Low in the nose of an outdoor patrol robot, two infrared range sensors look forward through a 2.8 mm plastic wall, and each needs a holder that also keeps rain off its front. Taking the window's middle on the wall's outer face as datum, the window is 56.6 wide and 24.6 high, and two 3.4 mm holes lie 19 mm above it at 20 mm to either side; the sensor measures 44 x 14 x 13 mm deep, has M3 threads in its back 36 mm apart and two leads between them, 2 and 2.5 mm thick, and sees 30 degrees to every side of straight ahead. With two in each robot, 200 are needed a year.

A pocket behind the wall and a roof in front of it make one small piece. At 200 a year I don't have a mould cut for it, but print it in PA12 powder, which needs no tool and no supports.

The pocket is 56 x 24 outside and 16 deep with 2 mm walls. The sensor stands on its floor, screwed from behind, and its front ends 1 mm inside the wall's face. An 8 mm hole passes both leads.

The roof stands 13 mm proud and starts 10 mm above the middle. A ray at 30 degrees from the sensor's middle has risen 14 x tan 30 = 8 mm at its edge, so it passes. A 1.5 mm flange covers the window's edge. The roof is thick enough over the two wall holes for M3 inserts in 7 mm deep holes, so no screw shows outside.

CAD program (CadQuery, mm):

```python
"""Sensor hood.

The origin is the window's middle on the wall's outer face; y points up the wall and z forward out of it, so UP and DOWN here mean out of the wall and into it.
"""

import cadquery as cq

SIDES = (-1, 1)  # left, right
CLEAR = {3: 3.4, 4: 4.5, 5: 5.5, 6: 6.6, 8: 9}  # clearance holes
HOOD_W = 64
POCKET = (56, 24)
POCKET_DEPTH = 16
HOOD_SCREWS, RANGER_SCREWS = [(s * 20, 19) for s in SIDES], [(s * 18, 0) for s in SIDES]


def rounded(z, length, width, height, radius, x=0, y=0):
    return (
        cq.Workplane("XY", origin=(x, y, z))
        .box(length, width, height, centered=(True, True, False))
        .edges("|Z")
        .fillet(radius)
    )


def outline(half_width, *corners):
    return cq.Workplane("YZ").polyline(corners).close().extrude(half_width, both=True)


def bore(z, points, diameter, depth):
    """The room that holes take: they run forward from z."""
    return cq.Workplane("XY", origin=(0, 0, z)).pushPoints(points).circle(diameter / 2).extrude(depth)


hood = (
    rounded(0, HOOD_W, 46, 1.5, 3, 0, 6)
    .union(outline(HOOD_W / 2, (29, 0), (29, 3), (19, 13), (10, 13), (10, 0)))
    .union(outline(HOOD_W / 2 - 3, (-10, 0), (-13, 4), (-17, 1.5), (-17, 0)))
    .union(rounded(-POCKET_DEPTH, *POCKET, POCKET_DEPTH, 2))
    .cut(rounded(2 - POCKET_DEPTH, POCKET[0] - 4, POCKET[1] - 4, 30, 1))
    .cut(bore(0, HOOD_SCREWS, 4, 7))
    .cut(bore(-POCKET_DEPTH, RANGER_SCREWS, CLEAR[3], 2))
    .cut(bore(-POCKET_DEPTH, [(0, 0)], 8, 2))
)

result = hood
```
